Function: close the service opening in a robot's cast pedestal against coolant splash and stray hands.

Interfaces, from the opening's centre:
- Opening 104 mm wide and 176 mm high, R12 corners.
- Six M5 threads in the pedestal at x = ±60, y = -96, 0, 96.
- A soft rubber frame, 2 mm thick, lies between the part and the pedestal and is squeezed to about 1.6 mm.
- The flat face round the opening leaves room for a part 144 × 214 mm.

It carries no load beyond the screws and an occasional knock from a boot. It is taken off by hand when the motor behind it is changed. The pedestal is painted black. Quantity: 300 a year.

A flat plate is enough here, because the pedestal's face is flat and the rubber takes up small errors. I use 2 mm DC01 steel, laser cut, which stands a knock and costs little. It is painted black like the pedestal, since bare steel would rust in coolant.

The size is 136 × 208 mm. That overlaps the opening by 16 mm on every side and puts the screws in the middle of the overlap, so they press the rubber evenly. It also stays inside the flat face.

The holes are plain Ø5.5 clearance for M5. The longest free span between screws is 120 mm, along the top and bottom edges; there the sheet may bow slightly, and the soft rubber has to follow. Corners are rounded to R5 for the hands that lift it off.

The model, in CadQuery:

```python
"""Hatch cover."""

import cadquery as cq

HATCH_COVER = (136, 208)
BOX_R = 5
COVER_T = 2
SCREWS = {2: (0.4, 2.4, 3.8, 1.5), 3: (0.5, 3.4, 5.5, 2.5), 4: (0.7, 4.5, 7, 3), 5: (0.8, 5.5, 8.5, 4), 6: (1, 6.6, 10, 5),
          8: (1.25, 9, 13, 6), 10: (1.5, 11, 16, 8), 12: (1.75, 13.5, 18, 10), 16: (2, 18, 24, 14)}

HATCH_SPOTS = [(x, y) for x in (-60, 60) for y in (-96, 0, 96)]
thread = 5

result = (
    cq.Workplane("XY")
    .rect(*HATCH_COVER)
    .extrude(COVER_T)
    .edges("|Z")
    .fillet(BOX_R)
    .faces(">Z")
    .workplane(origin=(0, 0, COVER_T))
    .pushPoints(HATCH_SPOTS)
    .hole(SCREWS[thread][1])
)
```
